A push rod must be joined, and often unjoined, to an aluminium head. The head offers an M20 x 1.5 hole from below: measured from its lower face, the thread is 23.5 mm deep, and a floor with a Ø15 opening lies at 26 mm. A Ø13.72 piston above that opening must not fall out when the rod is off. The rod ends in a Ø12.7 shoulder that seats 6 mm below the head's lower face. Above it stand a plain Ø9.75 pilot, 3.5 mm long, and a 3/8-16 UNC thread that ends 17 mm from the shoulder. A loose Ø4.76 rod runs through the middle. The joint sees up to 1,112 N along the rod, bending when the rod leans, and wet soil. Yearly need: 500.

Repeated joining would wear a thread cut in aluminium, so the rod gets a steel one: stainless 420 bar, tempered as sold, turned and passivated.

The piece is 32 mm long and screws in until its end meets the hole's floor. A plain Ø18 end, 5 mm long, passes the last unthreaded part of the hole. The through hole there is only Ø8, so the same end face catches the piston while the inner rod passes.

Below, a reamed socket of Ø9.8, 6 mm deep, takes the rod's pilot and keeps bending out of the thread. The 3/8-16 thread follows to 21 mm, leaving 4 mm beyond the rod's tip, so the shoulder always seats first. Outside its countersink that shoulder has about 35 mm², which gives 32 MPa at full push.

The 6 mm that stands out is Ø17 with two flats 14 mm apart, for tightening with thread locker.

CAD program (FreeCAD, mm):

```python
"""Insert. Takes the outer rod (3/8-16 UNC) below, and keeps the piston in when that rod is off.

Its lower end, where the rod's shoulder seats, lies on z = 0, 6 mm below the head's lower face.
"""

import FreeCAD as App
import Part
from FreeCAD import Vector

ROD_THREAD, ROD_CORE = 9.525, 8  # 3/8-16 UNC
INSERT_THREAD = 20
MOUTH = 0.5  # countersink beyond the socket
INSERT_DEPTH = 26
EDGE = 0.5  # usual chamfer
INSERT_L, INSERT_NOSE_D, INSERT_FLATS = 32, 17, 14
INSERT_PILOT_D, INSERT_PILOT_L = 18, 5
SOCKET_D, SOCKET_L = 9.8, 6  # reamed, ahead of the female thread
ROD_TAP = 21


def turned(profile):
    """Revolves a closed profile of (radius, z) points about the z axis."""
    points = [Vector(r, 0, z) for r, z in profile]
    face = Part.Face(Part.makePolygon(points + points[:1]))
    return face.revolve(Vector(0, 0, 0), Vector(0, 0, 1), 360)


def rod_socket(drill):
    """The socket and 3/8-16 UNC hole for the outer rod's end, rising from z = 0."""
    return turned([
        (0, 0),
        (SOCKET_D / 2 + MOUTH, 0),
        (SOCKET_D / 2, MOUTH),
        (SOCKET_D / 2, SOCKET_L),
        (ROD_THREAD / 2, SOCKET_L),
        (ROD_THREAD / 2, ROD_TAP),
        (ROD_CORE / 2, ROD_TAP),
        (ROD_CORE / 2, drill),
        (0, drill),
    ])


def wrench_flats(across, z, length):
    """Cuts two flats, from z upward."""
    return Part.makeCompound([
        Part.makeBox(across, across, length, Vector(x, -across / 2, z))
        for x in (-1.5 * across, across / 2)
    ])


nose_l = INSERT_L - INSERT_DEPTH
pilot_z = INSERT_L - INSERT_PILOT_L
thread_chamfer = (INSERT_THREAD - INSERT_PILOT_D) / 2

body = turned([
    (0, 0),
    (INSERT_NOSE_D / 2 - EDGE, 0),
    (INSERT_NOSE_D / 2, EDGE),
    (INSERT_NOSE_D / 2, nose_l),
    (INSERT_PILOT_D / 2, nose_l),
    (INSERT_THREAD / 2, nose_l + thread_chamfer),
    (INSERT_THREAD / 2, pilot_z - thread_chamfer),
    (INSERT_PILOT_D / 2, pilot_z),
    (INSERT_PILOT_D / 2, INSERT_L - EDGE),
    (INSERT_PILOT_D / 2 - EDGE, INSERT_L),
    (0, INSERT_L),
])

result = (
    body.cut(wrench_flats(INSERT_FLATS, 0, nose_l))
    .cut(rod_socket(INSERT_L))
    .removeSplitter()
)
Part.show(result)
```
